The shoulder of a palletizing robot is carried by a welded housing on its turntable. This piece closes the housing's front. The datum is the turntable's top face.
- Two side walls, 20 mm thick, stand 150 mm apart.
- A shoulder tube of 334 mm outside diameter lies across them, its axis 305 mm up.
- The walls' front edges are vertical, 134 mm ahead of that axis, and nothing may stand proud of them.
- The piece joins the turntable, both walls and the tube.
- The shoulder's peak torque of 12,250 N m, over walls 630 mm long, presses about 19 kN down the front edge.
- 200 a year.

If this piece took the whole 19 kN alone, a flat bar of 150 x 12 mm would carry it at 19,400 / 1,800 = 11 MPa. The bar is S355. The gap between the walls is 150 mm, but a rolled bar of that width may be 2.5 mm over or under, and then jams or leaves a wide seam. So the bar must be a strip cut by laser from 12 mm plate, 149.5 mm wide instead of the 150 drawn. A saw cuts both ends.

The lower end is square and stands on the turntable. The upper end meets the tube well off its axis. The bar's middle is 128 mm ahead of the axis, where the tube's surface slopes at 50°, so the end is mitred at that angle. The bar is 198 mm long along its middle. Over 12 mm of thickness the straight mitre stays within half a millimetre of the round tube, which a weld fills easily, so no curved cut is needed.

The part in build123d (millimetres):

```python
"""Front plate, drawn lying down: X is up from the turntable's top face at x = 0, and +Y points back into the housing."""

from collections import namedtuple
from math import asin, degrees, radians, sqrt, tan
from build123d import *

TABLE_H = 700
SHOULDER_X, SHOULDER_H = 190, 495
Bolts = namedtuple("Bolts", "n pcd m start", defaults=[0])
Reducer = namedtuple("Reducer", "od body out flange seat case length case_bolts out_bolts out_depth sun crank hollow ratio ring")
WAIST = Reducer(390, 325, 280, 72, 102, 80, 100, Bolts(12, 360, 16, 15), Bolts(12, 190, 16), 26, 112, 96, 100, 37, 160)  # RV-260CA: allows 12.7 kN m of tilt; 120 kg at full reach, swung and lifted, gives 11
SHOULDER = Reducer(334, 290, 250, 23, 48, 108, 137, Bolts(24, 312, 12), Bolts(12, 190, 16), 28, 24, 65, 0, 192.75, 160)  # RV-500N
BASE_SEAT = 33
GEAR_PLATE_T = 30
PLATE_T = 25
WALL_T, NEAR_WALL_Y, FAR_WALL_Y = 20, -80, 90  # their far faces
WALL_X1 = 324
FRONT_T = 12
J2 = Vector(SHOULDER_X, TABLE_H + SHOULDER_H)
WAIST_Z = TABLE_H + BASE_SEAT
GEAR_PLATE_Z = WAIST_Z + WAIST.seat
PLATE_Z = GEAR_PLATE_Z + GEAR_PLATE_T
WALL_Z = PLATE_Z + PLATE_T
WALL_J2 = J2 - Vector(0, WALL_Z)
WALL_GAP = FAR_WALL_Y - WALL_T - NEAR_WALL_Y


def landing(r, offset):
    """Where a flat bar, so far off a tube's axis, meets the tube, and the mitre that lays its end on it."""
    return sqrt(r * r - offset * offset), degrees(asin(offset / r))


FRONT_END, FRONT_MITRE = landing(SHOULDER.od / 2, WALL_X1 - FRONT_T / 2 - J2.X)
FRONT_PLATE_L = WALL_J2.Y - FRONT_END


def flat_bar(x0, x1, thickness, width, mitre0, mitre1):
    """The side of a flat bar along X, its thickness along Y, with mitred ends."""
    h, t0, t1 = thickness / 2, tan(radians(mitre0)), tan(radians(mitre1))
    with BuildSketch(Plane.XY.offset(-width / 2)) as side:
        Polygon((x0 - h * t0, -h), (x1 - h * t1, -h), (x1 + h * t1, h), (x0 + h * t0, h), align=None)
    return side.sketch


with BuildPart() as plate:
    extrude(flat_bar(0, FRONT_PLATE_L, FRONT_T, WALL_GAP, 0, -FRONT_MITRE), WALL_GAP)

result = plate.part
```
